Between a linear axis and its servo motor sits a coupling that needs a housing. The housing must hold the motor in line with the screw and take 3.8 N·m of reaction torque.

Lengths run from the axis's end plate, cross positions from the screw's centre.

- A 55.96 mm collar stands 6.5 mm out of the end plate and gives the centre. M5 threads lie behind the plate at ±24 across, ±23.5 up. Two M4 screws hold the plate itself; their 8 mm heads stand on it at ±37 across, 27 mm up.
- The coupling is 48 mm across, from 16 to 58.5 mm; its jaws, from 30 to 44 mm, must be visible from above while they are lined up. A push-in plug for a 25 mm hole then closes the opening.
- A motor flange begins at 64.5 mm. It has a 55.9 mm spigot, 3 mm long, and M4 screws at ±29.5 across, ±13 up.
- On the right side, 35 mm out, a junction box takes M3 screws at 7.5 and 58.5 mm, 6 mm below centre.
- The machine bed is 34 mm below centre.

Yearly need: 200, used indoors near coolant.

Alignment decides the process. I mill the housing from 6061-T6 bar and finish the 56 mm bore through in one pass, so that collar and motor flange share one centre. The bore also leaves 4 mm around the coupling.

Outside it measures 70 by 63 mm. That keeps 2.5 mm off the machine bed and leaves 3.5 mm of wall above and below the bore. The corners are cut off by 9 mm, which clears the heads of the plate's M4 screws by 0.6 mm.

The M5 screws go in from the motor end, down 9 mm bores that leave a 38 mm grip. This keeps the screws to a stock length. Each head bore passes the main bore with 1.1 mm between, which is thin but carries little load.

A 25 mm window in the top, centred at 37 mm, lies over the jaws. Its plug must be in before the motor runs, to keep fingers and coolant off the coupling. The M4 threads for the flange and the M3 threads for the box are cut directly into the body. Black anodising protects it.

The model, in CadQuery:

```python
"""Motor housing. Along z from the face that lies on the axis's end plate; -y is its top. The coupling's jaws are lined up and checked through the window."""

import cadquery as cq

AXIS_Z = 34
PITCH = {3: 0.5, 4: 0.7, 5: 0.8, 6: 1}
CLEARANCE = {3: 3.4, 4: 4.5, 5: 5.5, 6: 6.6}
COUNTERBORE = {3: 6, 4: 7.5, 5: 9, 6: 11}
POINT = 0.3  # a 118 degree drill point, in diameters
LEAD_IN = 0.5
COLLAR_D = 56
BOX_Y = 33
BOX_Z = 21
BOX_SCREWS = [(-25.5, 7), (25.5, 7)]
MOUNT_W, MOUNT_H, MOUNT_L, MOUNT_CORNER = 70, 63, 64.5, 9  # with its hub flush on a 30 mm motor shaft, the spider has 0.5 of end play
MOUNT_SCREWS = [(x, z) for x in (-24, 24) for z in (-23.5, 23.5)]
MOUNT_GRIP = 38
FLANGE_THREAD_L = 8.5
FLANGE_SCREWS = [(x, z) for x in (-29.5, 29.5) for z in (-13, 13)]
WINDOW_D = 25
WINDOW_Y = 37
BOX_THREADS = [(AXIS_Z - BOX_Z - up, BOX_Y + along) for along, up in BOX_SCREWS]


def turned(profile):
    """A body of revolution about z, from its (radius, z) corners."""
    return cq.Workplane("XZ").polyline(profile).close().revolve(360, (0, 0), (0, 1)).val()


def core(size):
    return round(size - PITCH[size], 1)


def drill_depth(size, thread):
    return thread + 3 * PITCH[size]


def tapped(size, thread):
    r, depth = core(size) / 2, drill_depth(size, thread)
    return turned([(0, 0), (size / 2, 0), (size / 2, -thread), (r, -thread), (r, -depth), (0, -depth - POINT * 2 * r)])


flange_thread = tapped(4, FLANGE_THREAD_L)
window = cq.Workplane("XZ").center(0, WINDOW_Y).circle(WINDOW_D / 2).extrude(MOUNT_H / 2)
box_threads = cq.Workplane("YZ").pushPoints(BOX_THREADS).circle(3 / 2).extrude(MOUNT_W / 2)

housing = (
    cq.Workplane("XY")
    .box(MOUNT_W, MOUNT_H, MOUNT_L, centered=(True, True, False))
    .edges("|Z").chamfer(MOUNT_CORNER)
    .faces(">Z").workplane(origin=(0, 0, 0)).hole(COLLAR_D)
    .faces("<Z or >Z").edges("%CIRCLE").chamfer(LEAD_IN)
    .faces(">Z").workplane(origin=(0, 0, 0))
    .pushPoints(MOUNT_SCREWS).cboreHole(CLEARANCE[5], COUNTERBORE[5], MOUNT_L - MOUNT_GRIP)
    .faces(">Z").workplane(origin=(0, 0, 0))
    .pushPoints(FLANGE_SCREWS).eachpoint(lambda loc: flange_thread.moved(loc), True, combine="cut")
    .cut(window)
    .cut(box_threads)
)

result = housing
```
